Design the lever that lets a single servo release either of two latches on a bait boat. Turning one way it must pull one latch pin by at least 6 mm and leave the other at rest; turning back past the middle it does the reverse.

Datum: pivot axis and the shoulder the lever rests on (x, y, z in mm).

- Pivot: stub 5.8 across and 3.2 high, with a 9 mm washer on top.
- Latch pins: 4 mm shanks along y at x ±47.5, z -5.5. Each ends in a 9.5 mm head whose near face is at y 1.8; the head must be pushed toward +y. The shank comes from -y.
- Drive: an upright crank pin, 2.95 across, reaching z 3. It circles x 27, y 0 at 6.5 radius, 45 degrees either way from the +x direction.
- Force at a head: 6 N.
- Greased, damp, 0 to 35 °C. 30,000 a year.

A straight bar pivoted in its middle does the selecting by itself: when one end pushes its head forward, the other end moves back, away from its own.

The crank pin moves 6.5 x sin 45 = 4.6 mm sideways at 31.6 mm from the pivot. That turns the bar 8.3 degrees and moves the ends about 7 mm. As the pin circles, its distance from the pivot changes between 31.9 and 33.5 mm, so it runs in a slot that allows 30.5 to 34.5.

The bar is 3 mm thick and 10 mm wide, widened to 13 mm round the 6 mm bore. Under each end two prongs straddle the shank and reach down to the bottom of the head, so they push on both sides of the pin's axis height. If one 2.8 mm prong takes all 6 N, 5.5 mm below the bar, it sees about 9 MPa.

Acetal slides well on the stub, the crank pin and the steel heads, and the bar with its prongs is a plain two-part moulding.

The part in FreeCAD (millimetres):

```python
"""Rocker. Turned either way by the crank pin in its slot, it draws one latch pin by the head and leaves the other."""

import math
import FreeCAD as App
import Part
from FreeCAD import Vector

DRAFT = 0.75
HOPPER_X = 47.5
LATCH_Z = 121
LATCH_HEAD = (9.5, 1.6)
FORK_XS = (-3.9, 4.7)
FORK_PRONG = 2.8
ROCKER_Z = 126.5
ROCKER_T = 3
ROCKER_W = 10
ROCKER_BORE = 6
SERVO_X = 27
CRANK_R = 6.5
CRANK_PIN_D = 3
SIDES = -1, 1


def tan(degrees):
    return math.tan(math.radians(degrees))


def outline(arcs):
    """A closed wire of arcs, each joined to the next by a straight line."""
    edges = []
    for arc, following in zip(arcs, arcs[1:] + arcs[:1]):
        edges += [arc, Part.makeLine(arc.Vertexes[-1].Point, following.Vertexes[0].Point)]
    return Part.Wire(edges)


def rounded_rectangle(width, length, radius, z=0):
    x, y = width / 2 - radius, length / 2 - radius
    corners = ((x, y, 0), (-x, y, 90), (-x, -y, 180), (x, -y, 270))
    return outline([
        Part.makeCircle(radius, Vector(cx, cy, z), Vector(0, 0, 1), angle, angle + 90)
        for cx, cy, angle in corners
    ])


def slot(separation, diameter, x):
    return outline([
        Part.makeCircle(diameter / 2, Vector(x + separation / 2, 0, 0), Vector(0, 0, 1), -90, 90),
        Part.makeCircle(diameter / 2, Vector(x - separation / 2, 0, 0), Vector(0, 0, 1), 90, 270),
    ])


def pad(width, length, radius, root, tip, draft=DRAFT):
    """A drafted block with round corners: width x length at the height tip, larger toward root."""
    profiles = []
    for z, grow in ((root, abs(tip - root) * tan(draft)), (tip, 0)):
        profiles.append(rounded_rectangle(width + 2 * grow, length + 2 * grow, radius + grow, z))
    return Part.makeLoft(profiles, True, True)


drop = LATCH_Z - ROCKER_Z - LATCH_HEAD[0] / 2
up = Vector(0, 0, ROCKER_T)
rocker = Part.Face(rounded_rectangle(2 * (HOPPER_X + FORK_XS[1]) + FORK_PRONG + 1, ROCKER_W, 2)).extrude(up)
rocker = rocker.fuse(Part.makeCylinder(ROCKER_BORE + 0.5, ROCKER_T)).removeSplitter()
rocker = rocker.cut(Part.makeCylinder(ROCKER_BORE / 2, ROCKER_T))
rocker = rocker.cut(Part.Face(slot(4, CRANK_PIN_D + 0.2, SERVO_X + CRANK_R - 1)).extrude(up))

prong = pad(FORK_PRONG, ROCKER_T - 0.2, 0.4, 1, drop)
rocker = rocker.multiFuse([
    prong.translated(Vector(side * (HOPPER_X + x), 0, 0)) for side in SIDES for x in FORK_XS
])

result = rocker
Part.show(result)
```
